We need the flooded skin of an underwater vehicle's nose, two a year. The datum is the nose tip; y runs aft.

- Outline: 152.5 mm radius hemisphere, then a 305 mm cylinder to y 790. A separate cap closes the first 40 mm with a 190.4 mm spigot.
- Aft seats: 298 mm diameter from y 768 to 790, 296.4 from 738 to 768. M5 threads at y 748, every 45° from the top; the top one holds a separate panel, 76 wide, 223 long, 24 corner radius, ending at y 790.
- Tow plates: M3 screws at y 157, 185 and 213, at 24° and 36° either side of the top; 300 N forward.
- Underneath: a 114 mm sonar at y 480, a 56 mm optical view at 330, a 13 mm hexagon strainer at 161.
- On top: a 26 mm light sensor at y 104.
- Inside: frames of 289 mm; the foremost, at y 135 to 147, is 281 mm, to pass the tow plates' 4 mm backing blocks.

It must fill and drain quickly, be seen at sea, and stand knocks at -5 to 50 °C.

A flooded skin carries no depth pressure, so it can be light plastic. HDPE weighs slightly less than water, takes knocks, and is coloured right through, so scratches stay orange. It is rotation-moulded as a closed body with a 5 mm wall, then the mouth, aft end and openings are routed.

The moulded inside is not to size. The aft seats are therefore cut to 298.4 and 296.6 mm, leaving 3.3 and 4.2 mm of wall. The M5 countersinks are 3.1 mm deep and sit in the thicker part. The tow's 300 N spreads over seven screws, 43 N each on average. The nominal 295 mm inside clears the 289 mm frames by 3 mm all round, and the backing blocks clear the 281 mm one by as much.

The mouth is 191 mm. The sonar gets a 120 mm window, the strainer 20 mm and the light sensor a 30 mm hole with a bevelled rim. Two 12 mm drains below and a 5 mm vent on top let water and air pass.

CAD program (FreeCAD, mm):

```python
"""Nose barrel. The origin is the nose tip; Z runs aft (the brief's y), Y up and X to starboard."""

import FreeCAD as App
import Part
from FreeCAD import Vector
from math import cos, radians, sin

CLEAR = {2: 2.4, 2.5: 2.9, 3: 3.4, 4: 4.5, 5: 5.5, 6: 6.6, 8: 9}  # ISO 273 medium
SUNK_HEAD = 2.24  # ISO 10642 head, in thread diameters
R = 152.5
NOSE_L = 790
SKIN = 5
FAIRING_SCREW_S = 42  # from the aft end
FAIRING_CLOCK = [45 * k for k in range(8)]
PROUD = 1  # cutters start this far outside the surface


def clock(r, angle):
    return r * sin(radians(angle)), r * cos(radians(angle))


LIP_L, LIP_D = 16, 298  # the pressure hull's tube, which runs on under the barrel's aft end
CAP_FLANGE_T, CAP_SKIRT_D, CAP_SHOULDER = 6, 296.4, 36  # the pressure hull's end cap, ahead of its tube
REGISTER_D, REGISTER_L = LIP_D + 0.4, LIP_L + CAP_FLANGE_T + 0.5  # routed in the barrel's aft end
SKIRT_SEAT_D, SKIRT_SEAT_L = CAP_SKIRT_D + 0.2, LIP_L + CAP_SHOULDER + 1
NOSE_SEAM, NOSE_MOUTH = 40, 191
TOP_HOLE_D, TOP_HOLE_RIM, TOP_HOLE_LEAN = 30, 34, 19.5  # on the hemisphere, forward of upright
VENT_D, VENT_Y = 5, 154
PANEL_W, PANEL_L, PANEL_CORNER, PANEL_GAP = 76, 223, 24, 0.3
NOSE_WINDOWS = {"log": (480, 120), "fluorometer": (330, 56)}  # station and diameter, underneath
NOSE_DRAINS, DRAIN_D = (190, 660), 12
BAIL_CLOCK = 30
BAIL_Y = 185
BAIL_SCREWS = [(dz, a) for dz in (-28, 0, 28) for a in (-6, 6)]  # along the plate, and clock angle
INTAKE_Y = 161
INTAKE_WAY = 20
UP = Vector(0, 0, 1)
DOWN = Vector(0, 0, -1)


def spoke(r, z, angle):
    """On a cylinder about Z, looking outward."""
    return Vector(*clock(r, angle), z), Vector(*clock(1, angle), 0)


def drilled(place, d, depth):
    point, way = place
    return Part.makeCylinder(d / 2, depth + PROUD, point + way * PROUD, way * -1)


def sunk(place, d):
    """A 90 degree countersink, d wide at the surface."""
    point, way = place
    r = d / 2 + PROUD
    return Part.makeCone(r, 0, r, point + way * PROUD, way * -1)


def nose_body(inset, length):
    """The nose's solid body, taken in by inset."""
    r = R - inset
    tip, shoulder = Vector(0, 0, inset), Vector(r, 0, R)
    middle = Vector(r * sin(radians(45)), 0, R - r * cos(radians(45)))
    arc = Part.Arc(tip, middle, shoulder).toShape()
    lines = Part.makePolygon([shoulder, Vector(r, 0, length), Vector(0, 0, length), tip])
    section = Part.Face(Part.Wire([arc] + lines.Edges))
    return section.revolve(Vector(0, 0, 0), UP, 360)


def panel_cutter(gap):
    width, length = PANEL_W + 2 * gap, 2 * (PANEL_L + gap)
    corner = Vector(-width / 2, R - 3 * SKIN, NOSE_L - length / 2)
    box = Part.makeBox(width, 4 * SKIN, length, corner)
    return box.makeFillet(PANEL_CORNER + gap, [e for e in box.Edges if e.BoundBox.YLength > SKIN])


TOP_WAY = Vector(0, cos(radians(TOP_HOLE_LEAN)), -sin(radians(TOP_HOLE_LEAN)))
TOP_HOLE = (Vector(0, 0, R) + TOP_WAY * R, TOP_WAY)
BAIL_HOLES = [spoke(R, BAIL_Y + dz, side * BAIL_CLOCK + a) for side in (1, -1) for dz, a in BAIL_SCREWS]
NOSE_SCREWS = [spoke(R, NOSE_L - FAIRING_SCREW_S, a) for a in FAIRING_CLOCK]  # the first holds the panel


def make_nose_barrel():
    barrel = nose_body(0, NOSE_L).cut(nose_body(SKIN, NOSE_L))
    aft_end = (Vector(0, 0, NOSE_L), UP)
    cutters = [
        Part.makeBox(4 * R, 4 * R, 2 * NOSE_SEAM, Vector(-2 * R, -2 * R, -NOSE_SEAM)),
        drilled((Vector(0, 0, NOSE_SEAM), DOWN), NOSE_MOUTH, SKIN),
        drilled(aft_end, REGISTER_D, REGISTER_L),
        drilled(aft_end, SKIRT_SEAT_D, SKIRT_SEAT_L),
        panel_cutter(PANEL_GAP),
        drilled(TOP_HOLE, TOP_HOLE_D, 2 * SKIN),
        sunk(TOP_HOLE, TOP_HOLE_RIM),
        drilled(spoke(R, VENT_Y, 0), VENT_D, 2 * SKIN),
    ]
    for place in BAIL_HOLES:
        cutters.append(drilled(place, CLEAR[3], 2 * SKIN))
    for place in NOSE_SCREWS[1:]:
        cutters.append(drilled(place, CLEAR[5], 2 * SKIN))
        cutters.append(sunk(place, SUNK_HEAD * 5))
    for y, d in [*NOSE_WINDOWS.values(), (INTAKE_Y, INTAKE_WAY), *((y, DRAIN_D) for y in NOSE_DRAINS)]:
        cutters.append(drilled(spoke(R, y, 180), d, 5 * SKIN))
    for cutter in cutters:
        barrel = barrel.cut(cutter)
    return barrel


result = make_nose_barrel()
Part.show(result)
```
